- Carries the tyre of a small robot's drive wheel and turns it.
- Datum: the middle of the inner face, which seats on a flat steel disc.
- Tyre: rubber, 11 mm wide, bore 18.5 mm when slack. A rib 2 mm wide at mid-width has a bore of 16.9 mm. It holds when stretched by 0.5 mm on the diameter.
- Two steel pins, 1.2 mm thick, stand 2.7 mm out of the disc at 7.4 mm to each side of the axis. They pass loosely through the disc, which is 1.2 mm thick, and are driven by the servo's horn behind it, 1.1 mm thick. They must stay in the rim when the wheel comes off.
- An M2 × 8 screw, head 3.8 mm across, comes from outside on the axis. Its thread in the shaft starts 2.5 mm behind the datum and is 4.8 mm deep. It needs 3 mm of grip.
- Torque: 0.12 N m at most.
- Four a year, so no mould.

Stretching the tyre by 0.5 mm gives a seat of 19 mm and a groove of 17.4 mm for its rib. Four pieces a year are turned from bar. I choose ABS because the pins must stay in, and ABS takes glue where acetal doesn't.

The screw is only 8 mm long, so the rim is a cup with a thin web. With less than 0.7 mm of web the screw would bottom; with more than 2.5 mm it would lose its grip. A web of 1.5 mm leaves 4 mm in the thread. The cup's 8 mm bore lets in the head and a screwdriver, and keeps a thick wall for the pins.

Each pin carries 120/(2 × 7.4) = 8 N over 1.2 × 2.7 mm, or 2.5 MPa on average. But the horn pushes 1.2 + 1.1/2 = 1.75 mm behind the rim, 3.1 mm from the middle of the pin's seat, so the pressure at the hole's mouth rises to 2.5 × (1 + 6 × 3.1/2.7) = 20 MPa. ABS yields at about 40 MPa, so it holds. The pin holes are 1.25 mm wide and 3 mm deep, drilled in a jig. Chamfers of 0.5 mm let the tyre slip on.

CAD program (OpenSCAD, mm):

```openscad
// Drive rim. A cup, open to the outside, whose web the horn screw clamps.

$fn = 96;
eps = 0.01;

TYRE_W = 11;
RIM_D = 19;
RIM_EDGE = 0.5;
GROOVE_D = 17.4;  // takes the tyre's inner rib
GROOVE_W = 2;
RIM_BORE = 8;
RIM_WEB = 1.5;
PIN_HOLE = 1.25;
PIN_HOLE_DEPTH = 3;
M2_HOLE = 2.4;
HORN_HOLE_R = 7.4;

module rim_blank(width) {
    rotate_extrude()
        difference() {
            polygon([
                [0, 0],
                [RIM_D / 2 - RIM_EDGE, 0],
                [RIM_D / 2, RIM_EDGE],
                [RIM_D / 2, width - RIM_EDGE],
                [RIM_D / 2 - RIM_EDGE, width],
                [0, width]
            ]);
            translate([GROOVE_D / 2, (width - GROOVE_W) / 2])
                square([RIM_D - GROOVE_D, GROOVE_W]);
        }
}

DRIVE_PINS = [[-HORN_HOLE_R, 0], [HORN_HOLE_R, 0]];

difference() {
    rim_blank(TYRE_W);

    translate([0, 0, RIM_WEB])
        cylinder(d = RIM_BORE, h = TYRE_W - RIM_WEB + eps);
    translate([0, 0, -eps])
        cylinder(d = M2_HOLE, h = TYRE_W + 2 * eps);

    for (p = DRIVE_PINS)
        translate([p[0], p[1], -eps])
            cylinder(d = PIN_HOLE, h = PIN_HOLE_DEPTH + eps);
}
```
